In a vacuum gauge, this toothed lever turns the small push of a link into pointer rotation: it swings 21.8 degrees on a 1.52 mm arbor seat with a 2.5 mm collar, and drives an 8-tooth pinion of module 0.3, 20 degrees pressure angle and +0.55 profile shift, 15.6 mm away, through 262 degrees. The link pushes with about 0.03 N on a rivet with a 1 mm shank, 4.3 mm from the arbor's axis and 200 degrees anticlockwise from the line that points at the pinion at mid-swing, and the fitter must be able to alter that 4.3 mm slightly to set the span. A fixed 3 mm pillar, 10.5 mm from the arbor's axis, must stop the part 3.5 degrees behind its rest position with the teeth still in mesh; 100,000 are needed a year.

A pinion turning 262 degrees for a swing of 21.8 needs a ratio of twelve, so the full wheel would have 96 teeth. Only a 37.5 degree fan of it is kept, with ten teeth. The swing uses 21.8 / 3.75 = 5.8 tooth pitches, and the spare teeth keep the mesh when the arm lies on the pillar. A profile shift of -0.55 matches the pinion and keeps the centres at 15.6 mm.

The blank is stamped from 0.8 mm brass C260, the bore is reamed to 1.5 mm for a press fit, and the teeth are hobbed. The tail reaches about 6 mm from the axis, well inside the tooth roots at 13.9 mm, so the hob passes it freely.

A 2 mm arm carries a 2 mm rim, and the open space between them clears the pillar by 0.5 mm. The tail is a U-shaped loop, 1.4 mm wide, that can be bent. Closing it from 4.3 to 4.2 mm adds 2.4% to the pointer's travel.

CAD program (CadQuery, mm):

```python
"""Sector."""

from math import acos, cos, degrees, pi, radians, sin, tan
import cadquery as cq

MODULE = 0.3
SECTOR_TEETH = 96
SHIFT = 0.55
SECTOR_BACKLASH = 0.06
PRESSURE_ANGLE = 20
SECTOR_R = MODULE * (SECTOR_TEETH / 2 + 1 - SHIFT)
SECTOR_BORE = 1.5
SECTOR_T = 0.8
SECTOR_FAN = 37.5
SECTOR_RIM = 2
SECTOR_ARM = 2
SECTOR_BOSS = 1.8
TAIL_L, TAIL_ANGLE, LOOP_W, LOOP_L, EYE_R = 4.3, 200, 1.4, 2.5, 1.3
RIVET_HOLE = 1.1


def polar(r, angle):
    return (r * cos(radians(angle)), r * sin(radians(angle)))


def tooth_gap(teeth, shift, backlash):
    """One gap between involute teeth, centred on +x."""
    alpha, pitch_r = radians(PRESSURE_ANGLE), MODULE * teeth / 2
    base_r, root_r, top_r = pitch_r * cos(alpha), pitch_r - MODULE * (1.25 - shift), pitch_r + MODULE * (1.05 + shift)
    half = (MODULE * (pi / 2 - 2 * shift * tan(alpha)) + backlash) / (2 * pitch_r) - tan(alpha) + alpha
    low = max(base_r, root_r + 0.01)
    flank = [(r, degrees(half + tan(acos(base_r / r)) - acos(base_r / r))) for r in (low + (top_r - low) * k / 5 for k in range(6))]
    return (
        cq.Workplane("XY")
        .moveTo(root_r, 0)
        .lineTo(*polar(root_r, flank[0][1]))
        .lineTo(*polar(*flank[0]))
        .spline([polar(*point) for point in flank[1:]], includeCurrent=True)
        .lineTo(top_r + MODULE, 0)
        .mirrorX()
        .extrude(SECTOR_T)
    )


def sector_blank():
    """The loop in the tail is bent to set the span."""
    inner_r, side = SECTOR_R - SECTOR_RIM, SECTOR_FAN / 2
    rim = (
        cq.Workplane("XY")
        .moveTo(*polar(inner_r, -side))
        .lineTo(*polar(SECTOR_R, -side))
        .threePointArc((SECTOR_R, 0), polar(SECTOR_R, side))
        .lineTo(*polar(inner_r, side))
        .threePointArc((inner_r, 0), polar(inner_r, -side))
        .close()
        .extrude(SECTOR_T)
    )
    arm = cq.Workplane("XY").box(SECTOR_R - SECTOR_RIM / 2, SECTOR_ARM, SECTOR_T, centered=(False, True, False))
    boss = cq.Workplane("XY").circle(SECTOR_BOSS).extrude(SECTOR_T)

    # x runs out along the loop, y from the bore to the eye
    tail = cq.Workplane("XY").transformed(rotate=(0, 0, TAIL_ANGLE - 90))
    w = LOOP_W / 2
    loop = (
        tail.moveTo(0, -w)
        .lineTo(LOOP_L, -w)
        .threePointArc((LOOP_L + TAIL_L / 2 + w, TAIL_L / 2), (LOOP_L, TAIL_L + w))
        .lineTo(0, TAIL_L + w)
        .lineTo(0, TAIL_L - w)
        .lineTo(LOOP_L, TAIL_L - w)
        .threePointArc((LOOP_L + TAIL_L / 2 - w, TAIL_L / 2), (LOOP_L, w))
        .lineTo(0, w)
        .close()
        .extrude(SECTOR_T)
    )
    eye = tail.moveTo(0, TAIL_L).circle(EYE_R).extrude(SECTOR_T)
    bore = cq.Workplane("XY").circle(SECTOR_BORE / 2).extrude(SECTOR_T)
    rivet_hole = tail.moveTo(0, TAIL_L).circle(RIVET_HOLE / 2).extrude(SECTOR_T)
    return rim.union(arm).union(boss).union(loop).union(eye).cut(bore).cut(rivet_hole)


gap = tooth_gap(SECTOR_TEETH, -SHIFT, SECTOR_BACKLASH).val()
gaps = (
    cq.Workplane("XY")
    .polarArray(0, -SECTOR_FAN / 2, SECTOR_FAN, round(SECTOR_TEETH * SECTOR_FAN / 360) + 1)
    .eachpoint(lambda loc: gap.moved(loc))
)

result = sector_blank().cut(gaps)
```
